Two insulated BNC jacks for analog outputs need a carrier on the outside of the instrument's rear panel, so that the pair can be wired on the bench and fitted from outside.

From the centre of the panel's window: the window is 16 mm wide and 54 mm high, and pressed M3 threads lie on the centre line 32 mm above and below. Each jack has a 9.5 mm threaded bush with one flat 4 mm from its axis. Its nut is 12.7 mm across flats and sits behind the carrier, inside the window. Stay within 15 mm of the centre line sideways, where a bus plug comes close, and within 43 mm downward, where a label begins.

Plugs are pushed on and given a quarter turn by hand. We build 100 a year.

Flat sheet does this job: 1.5 mm 5052-H32, laser cut, tumbled and anodised. No bends or tooling are needed.

At 20 × 75 mm the plate overlaps the window by 2 mm at each side, so the panel's edges back it when a plug is pushed on. The longer overlap at the ends makes room for two 3.4 mm holes over the M3 threads.

The jacks sit 19 mm above and below the centre. That is nearly as far apart as the window allows: the nut's corners reach 26.3 mm, and the window ends at 27. It gives fingers the most room between the plugs. Sideways the nut is 14.7 mm over its corners in a 16 mm window.

Each jack hole is 9.7 mm across with one flat, so the quarter turn of a plug cannot spin the jack and twist its wires.

The part in build123d (millimetres):

```python
"""Port plate."""

from build123d import *

M3_CLEAR = 3.4
PLATE = (20, 75)
PLATE_T = 1.5
PLATE_SCREWS, PLATE_JACKS = [(0, 32), (0, -32)], [(0, 19), (0, -19)]
BNC_THREAD = 9.5
BNC_FLAT = 4
HOLE_PLAY = 0.2
CUT = Mode.SUBTRACT
CORNER = (Align.MIN, Align.MIN)


def patch(x0, x1, y0, y1, mode=Mode.ADD):
    with Locations((x0, y0)):
        Rectangle(x1 - x0, y1 - y0, align=CORNER, mode=mode)


def flatted(d, left, right, play=0):
    """A bush, or its hole, with flats against turning."""
    with BuildSketch() as s:
        Circle((d + play) / 2)
        patch(-left - play / 2, right + play / 2, -d, d, Mode.INTERSECT)
    return s.sketch


BNC_HOLE = flatted(BNC_THREAD, BNC_FLAT, BNC_THREAD, HOLE_PLAY)

with BuildPart() as p:
    with BuildSketch():
        RectangleRounded(*PLATE, 0.5)
        with Locations(*PLATE_JACKS):
            add(BNC_HOLE, mode=CUT)
        with Locations(*PLATE_SCREWS):
            Circle(M3_CLEAR / 2, mode=CUT)
    extrude(amount=PLATE_T)

result = p.part
```
